The earth bar of a 400 A switch panel stands in front of the steel mounting plate. Two identical posts carry it and connect it to the plate.

- The plate is 3 mm thick, with a 9 mm hole for each post.
- The copper bar is 25 × 5 mm, with a 9 mm hole on the same axis. Its rear face stands 35 mm in front of the plate.
- Both joints are M8. On one post, the lug of a 16 mm² earth lead lies on the bar under the same fixing.
- Once the panel is on its wall, nobody can reach behind the bar or the plate. The lug must still come off from the front.
- The post stays within the bar's width.
- An earth fault of up to 15 kA may pass through one post for a short time.
- It sits in a closed cabinet, in plant rooms at up to 40 °C.
- 1,000 are needed a year.

A post that is itself the nut answers the demand for work from the front only. It is sawn from brass hexagon bar, 35 mm long, drilled through and tapped M8 from both ends. A screw from behind, put in with threadlocker, fixes it before the plate is hung. After that the front bolt and its lug come off without anything to hold behind. The threadlocker is needed for this: whoever loosens a tight front bolt also turns the post in the sense that unscrews it from the rear screw, and nobody could tighten that again on the wall.

The thread depths follow from standard screws. An M8 × 16 through a 1.6 mm washer and the plate enters 11.4 mm, and finds 14 mm of thread. An M8 × 25 through washer and bar enters 18.4 mm, and finds 20.5. Together they take 29.8 of the 35 mm, so they can't meet.

The hexagon is 17 mm across flats, so a spanner can hold the post while the screws are tightened. Its section beside the threads is 250 − 50 = 200 mm², which gives 15,000 / 200 = 75 A/mm² in a fault. The heating is to be tested. Brass cuts clean threads and doesn't rust in the joint.

The part in build123d (millimetres):

```python
"""Earth post. Tapped at both ends. A bolt from behind fixes it to the plate, so that the front bolt and its lug come off without a nut."""

import math
from build123d import *

EARTH_LEVEL = 35
EARTH_POST, EARTH_POST_TAPPED = 17, [(0, 14), (EARTH_LEVEL, 14.5)]  # across flats; from and to
CUT = Mode.SUBTRACT


def boss(d, z0, z1, places=((0, 0),), mode=Mode.ADD):
    with Locations([(x, y, (z0 + z1) / 2) for x, y in places]):
        Cylinder(d / 2, abs(z1 - z0), mode=mode)


def drill(d, z0, z1, places=((0, 0),)):
    boss(d, z0, z1, places, CUT)


def polar(r, angle):
    return r * math.cos(math.radians(angle)), r * math.sin(math.radians(angle))


def outline(points):
    """A face through corners (x, y) or (x, y, radius)."""
    with BuildSketch(mode=Mode.PRIVATE) as face:
        corners = [p[:2] for p in points]
        clockwise = sum(a[0] * b[1] - a[1] * b[0] for a, b in zip(corners, corners[1:] + corners[:1])) < 0
        Polygon(corners[::-1] if clockwise else corners, align=None)
        for x, y, r in (p for p in points if len(p) > 2):
            fillet(face.vertices().sort_by_distance((x, y, 0))[0], r)
    return face.sketch


def hexagon(flats, z0, z1, mode=Mode.ADD, taper=0):
    extrude(Pos(0, 0, z0) * outline([polar(flats / math.sqrt(3), 60 * k) for k in range(6)]), z1 - z0, taper=taper, mode=mode)


with BuildPart() as post:
    hexagon(EARTH_POST, 0, EARTH_LEVEL)
    drill(6.8, 0, EARTH_LEVEL)
    for ends in EARTH_POST_TAPPED:
        drill(8, *ends)

result = post.part
```
